- Two jobs on the lift carriage of a pipetting or stirring arm: grip the drive belt, and trip the home switch near the top of travel.
- Datum: the carriage's flat side face; y to the rear from the arm's shaft, z up from the carriage's top.
- The belt is 6 mm wide and 1.4 mm thick, and runs vertically at y 22 to 28. Behind it the carriage has an anvil from z -20 to -10, set 1.1 mm below the side face.
- M3 threads in that face at (y 6, z -15) and (y 15, z -15).
- With the carriage at the top, the switch's fork has its mouth at z -2, beam at z 1 and floor at z 8. It is centred at y -14, and its 5 mm gap is centred 1 mm outside the side face.
- Belt pull: 58 N peak, either way.
- Dry, indoors. 800 a year.

The belt and the switch both lie along one side of the carriage, so one flat plate can serve both. I laser cut it from 2 mm stainless, with no bend and no plating.

The lower bar is 10 mm high and covers the whole anvil. Screwed flat, it squeezes the 1.4 mm belt into 1.1 mm. With friction of 0.5 on both sides, 58 N of squeeze holds 58 N of pull. The belt's middle is 10 mm beyond the nearer screw, so the bar bends by 580 N mm. At the hole, 6.6 x 2 mm of metal remain, which gives 132 MPa; the steel yields at about 205. A hard belt would press back with more than 58 N, so the grip is to be tested with the real one.

At the other end a 6 mm wide finger rises to z 6.5. It passes the beam and stops 1.5 mm short of the fork's floor. The 2 mm sheet runs in the middle of the gap, with 1.5 mm each side.

The part in CadQuery (millimetres):

```python
"""Belt clamp."""

import cadquery as cq

CLEAR = {2: 2.4, 3: 3.4, 4: 4.5, 5: 5.5, 8: 9}  # clearance holes, ISO 273 medium

LIFT_BELT_Y = 22
GT2_WIDTH = 6
CLAMP_SCREWS, FLAG_Y = [(6, -15), (15, -15)], -14


def flag_plate(back, z, top, screws):
    """A plate on a slide's side, whose finger rises into the zero switch."""
    return (
        cq.Workplane("YZ")
        .polyline([
            (FLAG_Y - 3, z - 5),
            (back, z - 5),
            (back, z + 5),
            (FLAG_Y + 3, z + 5),
            (FLAG_Y + 3, top),
            (FLAG_Y - 3, top),
        ])
        .close()
        .extrude(2)
        .edges("|X and (not >Z)")
        .fillet(1)
        .faces(">X")
        .workplane(origin=(0, 0, 0))
        .pushPoints(screws)
        .hole(CLEAR[3])
    )


def make_belt_clamp():
    return flag_plate(LIFT_BELT_Y + GT2_WIDTH + 1, CLAMP_SCREWS[0][1], 6.5, CLAMP_SCREWS)


result = make_belt_clamp()
```
